- Closes a 250 V relay socket from below and holds it on a 35 mm DIN rail, lips 1 thick; V-0. Build rate: 500,000 a year.
- Datum: socket middle, z up from the mounting face; "turned" means repeated at 180°.
- Room in the shell: x ±34.3, y ±13.55, without the corner beyond (24.3, 6.5), turned.
- Shell catches: 2.8 wide, at (11.2, −12.35), turned, latching face z 23.5. An 80 N pull passes here.
- Rail latch at the +x end: slider on y −3.45, body 14.4 wide, lugs 16.9 wide at z 1.7 to 3.25, x 18.3 to 22.6 and 28.7 to 33, dropped in 3.5 farther out. Its spring pushes 13.5 N toward +x at x 27.2. A tooth of the shell, 4 wide at x 33 to 34.8, comes down through the floor and ends the slider's travel at 2.4.
- Six M3 nuts, undersides z 8.4: x 29, y −10.35, ±3.45, turned. They lie in shell pockets 5.65 square, open below; their screws reach down to z 5.5.
- Six contacts, undersides z 19.6, 5.7 N each: x −9.1, y ±2.2, ±6.6; x 7.65, y ±6.6.
- Live strips at z 7.75; others cross at x −14.8 to −7.6, in lanes at y ±1.5, ±4.5, ±7.5.
- A plate rests at z 12.

The rail is bare metal under live strips, so the floor beneath them is closed: about 1.2 mm thick, 3.1 mm below the strips. Unbroken 1 mm rims along both sides fence them and carry the plate at z 12. Fins 1 mm thick at y ±3 and ±6 part the crossing lanes.

Two hooks reach 2 mm behind one rail lip. Their slots open from 1.2 to 1.5 mm, so the socket tilts off without binding. For the slider there are notched lips with grooves behind them, and a post for the spring.

Two arms, 5.8 x 1.35 mm at the root, snap about 0.8 mm over the catches. Beside the eyes, 80 N gives 80 / (4 x 1.13 x 1.02) = 17 MPa.

It is moulded in PA6-GF30 V0. Hooks, eyes and grooves are undercuts and need side cores, which the volume pays for. Seats and posts carry nuts and contacts; the two posts at x 7.65 are tied to ribs, as they are slender.

The model, in CadQuery:

```python
"""Base."""

from math import radians, tan
import cadquery as cq

DRAFT = 0.5
LENGTH = 70.5
WIDTH = 29
PITCH = 6.9
BAYS = [PITCH * (k - 1.5) for k in range(4)]
LOWER_X, LOWER_PAD = 29, 11.3
ROWS = [-9.1 + offset for offset in (0, 4.1, 10.4, 16.75)]
COLUMNS = [4.4 * (k - 1.5) for k in range(4)]
BLADES = [COLUMNS, COLUMNS, COLUMNS, COLUMNS[::3]]
RAIL_X, RAIL_Z, LIP_SLOT = 35.5 / 2, 3.4, 1.2
HOOK_Y, HOOK_W, HOOK_REACH, HOOK_MARK_X = 10.1, 3, 2, -12.4
HOOK_EASE = 0.3  # the hooks' slots open toward their tips, so that the socket tilts off
WALL, RIB, PLAY, FIT, LEAD = 1.2, 0.9, 0.1, 0.2, 0.2
ROOM_X, ROOM_Y, ROOM_STEP, ROOM_FOOT = 34.3, 13.55, 24.3, 6.5
FLOOR = RAIL_Z + WALL
PLATE_Z = 12
CELL_Z = (17.2, 28.6)
GUARD_Z = CELL_Z[0] - PLAY
POST_U, POST_W = (-0.4, 1.1), 1.4
SEAT = 5.5
SEAT_BORE = 3.4
LANE = 3  # where the second row's links cross the first row's stems, conductors and walls take turns at this pitch
CROSS_X = (-14.8, -7.6)
SPINE_X = -20
RIM, FIN, FENCE_Y, FENCE_X = 1, 1, 8.2, (-17, 3)
CATCH_Y, CATCH_Z, CATCH_W, CATCH_H, CATCH_SLOPE, CATCH_ROOM = 12.35, 23.5, 2.8, 2.8, 10, 0.2
ARM_X, ARM_W, ARM_Y, ARM_TOP = 11.2, 5.8, (-13.3, -11.95), 25.9
STOP_X = (33, 34.8)
STOP_W = 4
STRIP = 0.5
LEAF_H = 8.4
CROWN_Z = CELL_Z[1] - PLAY - STRIP / 2
HEEL_Z = CROWN_Z - LEAF_H
NUT_H = 2.4
SLIDER_Y = BAYS[1]
RUN = 0.2
NOSE_X = 15.8
SHOULDER_X, BODY_Y, TAB_Y, LUG_Z = 32, 7.2, 8.5, 1.7
NOTCHES = [(21.6, 26.3), (SHOULDER_X, 36)]
WINDOW_W = 4
SPRING_POST = (27.2, 28.7)


def span(middle, size):
    return middle - size / 2, middle + size / 2


def both_sides(offset):
    return offset, -offset


def lean(height):
    return height * tan(radians(DRAFT))


def drafted(plan, z, lead=0):
    """Extrudes a plan from height z[0] up or down to z[1], narrowing by the draft; lead chamfers that end."""
    prism = plan.extrude(abs(z[1] - z[0]), taper=DRAFT)
    if lead:
        prism = prism.faces(">Z").edges().chamfer(lead)
    if z[1] < z[0]:
        prism = prism.mirror("XY")
    return prism.translate((0, 0, z[0]))


def places(x, y, ends=1, across=(0,)):
    """The point x, y at each offset across; ends=2 repeats it, turned, at the other end."""
    points = [(x, y + offset) for offset in across]
    if ends == 2:
        points += [(-u, -v) for u, v in points]
    return cq.Workplane("XY").pushPoints(points)


def block(x, y, z, ends=1, across=(0,), lead=0):
    """A drafted block over the spans x and y, at each offset across; ends=2 repeats it, turned, at the other end."""
    plan = places(sum(x) / 2, sum(y) / 2, ends, across).rect(abs(x[1] - x[0]), abs(y[1] - y[0]))
    return drafted(plan, z, lead)


def stem_side(row):
    return 1 if row else -1


def cell(row, reach):
    return sorted(ROWS[row] + stem_side(row) * u for u in reach)


def catch_top(y):
    """A catch's face rises toward the wall, so that an arm on the short side still draws itself over it."""
    return y, CATCH_Z + (y - CATCH_Y) * tan(radians(CATCH_SLOPE))


def track_grooves():
    """The room for the slider's lugs, which widens toward the end of the base."""
    sections = []
    for x in (NOSE_X, LENGTH / 2):
        width = 2 * (TAB_Y + RUN + lean(x - NOSE_X))
        depth = RAIL_Z - LUG_Z + PLAY + lean(x - NOSE_X)
        section = cq.Workplane("YZ", origin=(x, SLIDER_Y, RAIL_Z - depth / 2)).rect(width, depth)
        sections.append(section.val())
    return cq.Workplane(obj=cq.Solid.makeLoft(sections, True))


def arm_eye(end):
    """The opening in a snap arm: its bar has passed the catch, with room to spare, when the base is home."""
    sill = CATCH_Z - CATCH_H
    profile = [catch_top(-ARM_Y[1]), (-ARM_Y[1], sill), (ROOM_Y, sill - FIT), catch_top(ROOM_Y)]
    return (
        cq.Workplane("YZ", origin=(end * ARM_X, 0, 0))
        .polyline([(-end * y, z + CATCH_ROOM) for y, z in profile])
        .close()
        .extrude(CATCH_W / 2 + FIT, both=True)
    )


x, y, foot_x, foot_y = (size - FIT for size in (ROOM_X, ROOM_Y, ROOM_STEP, ROOM_FOOT))
half = [(x, -y), (x, foot_y), (foot_x, foot_y), (foot_x, y)]
plan = cq.Workplane("XY").polyline(half + [(-u, -v) for u, v in half]).close()
base = drafted(plan, (FLOOR, 0))

# Rail channel and cored ends; the pockets are of one depth
base = (
    base.cut(block(span(0, 2 * RAIL_X), span(0, WIDTH), (0, RAIL_Z)))
    .cut(block((WALL - x, -RAIL_X - WALL), (WALL - foot_y, y - WALL), (0, RAIL_Z)))
    .cut(block((WALL - foot_x, -RAIL_X - WALL), (WALL - y, 0), (0, RAIL_Z)))
    .cut(block((RAIL_X + WALL, foot_x - WALL), (foot_y + 0.5, y - WALL), (0, RAIL_Z)))
)

# Fixed hooks, each with a shallow field before it
lip, tip = RAIL_Z - LIP_SLOT, HOOK_REACH - RAIL_X
hook = [
    (-RAIL_X - 0.5, 0),
    (-RAIL_X, 0),
    (tip, lip - HOOK_EASE - 0.5),
    (tip, lip - HOOK_EASE),
    (-RAIL_X, lip),
    (-RAIL_X - 0.5, lip),
]
for offset in both_sides(HOOK_Y):
    base = base.union(
        cq.Workplane("XZ", origin=(0, offset, 0)).polyline(hook).close().extrude(HOOK_W / 2, both=True)
    )
base = base.cut(block((tip, HOOK_MARK_X), span(0, HOOK_W), (RAIL_Z, RAIL_Z + 0.15), across=both_sides(HOOK_Y)))

# Slider track: notched lips, grooves behind them, the spring's post, and a gap for the shell's stop
base = base.cut(block((0, LENGTH), span(SLIDER_Y, 2 * (BODY_Y + RUN)), (0, RAIL_Z)))
for notch in NOTCHES:
    base = base.cut(block(notch, span(SLIDER_Y, 2 * (TAB_Y + RUN)), (0, LUG_Z)))
base = (
    base.cut(track_grooves())
    .union(block(SPRING_POST, span(SLIDER_Y, WINDOW_W - 2 * RUN), (RAIL_Z, 0.2)))
    .cut(block((STOP_X[0] - FIT, LENGTH), span(SLIDER_Y, STOP_W + 2 * FIT), (FLOOR, RAIL_Z)))
)

# At both ends, a seat under each nut: it shuts the shell's pocket, and has a blind bore for the screw
seat_top = LOWER_PAD - STRIP - NUT_H
bores = places(LOWER_X, 0, ends=2, across=BAYS[:3]).circle(SEAT_BORE / 2)
base = base.union(
    block(span(LOWER_X, SEAT), span(0, SEAT), (FLOOR, seat_top), ends=2, across=BAYS[:3], lead=2 * LEAD)
).cut(drafted(bores, (seat_top, FLOOR)))

# A post under each contact takes the push of the relay
for row in (0, 3):
    base = base.union(
        block(cell(row, POST_U), span(0, POST_W), (FLOOR, HEEL_Z - STRIP / 2), across=BLADES[row], lead=LEAD)
    )

# An unbroken rim and ribs fence the links and carry the inner plate
reach = foot_x - FIT
base = base.union(block(span(0, 2 * reach), (-y, RIM - y), (FLOOR, PLATE_Z), ends=2, lead=LEAD))
for fence, spine in ((-reach, FENCE_X[0]), (-reach, SPINE_X)), ((FENCE_X[1], reach), (CROSS_X[1], reach)):
    base = base.union(block(fence, span(0, RIB), (FLOOR, PLATE_Z), across=both_sides(FENCE_Y), lead=LEAD))
    base = base.union(block(spine, span(0, WALL), (FLOOR, PLATE_Z), lead=LEAD))
# ties the coil's supports to the ribs
base = base.union(
    block(cell(3, POST_U), span(0, POST_W), (FLOOR, PLATE_Z), across=both_sides((COLUMNS[3] + FENCE_Y) / 2))
)

# Fins that part the crossing lanes
base = base.union(
    block(CROSS_X, span(0, FIN), (FLOOR, GUARD_Z), across=both_sides(LANE) + both_sides(2 * LANE), lead=LEAD)
)

# Snap arms
base = base.union(block(span(ARM_X, ARM_W), ARM_Y, (FLOOR, ARM_TOP), ends=2))
base = base.cut(arm_eye(1)).cut(arm_eye(-1))

result = base
```
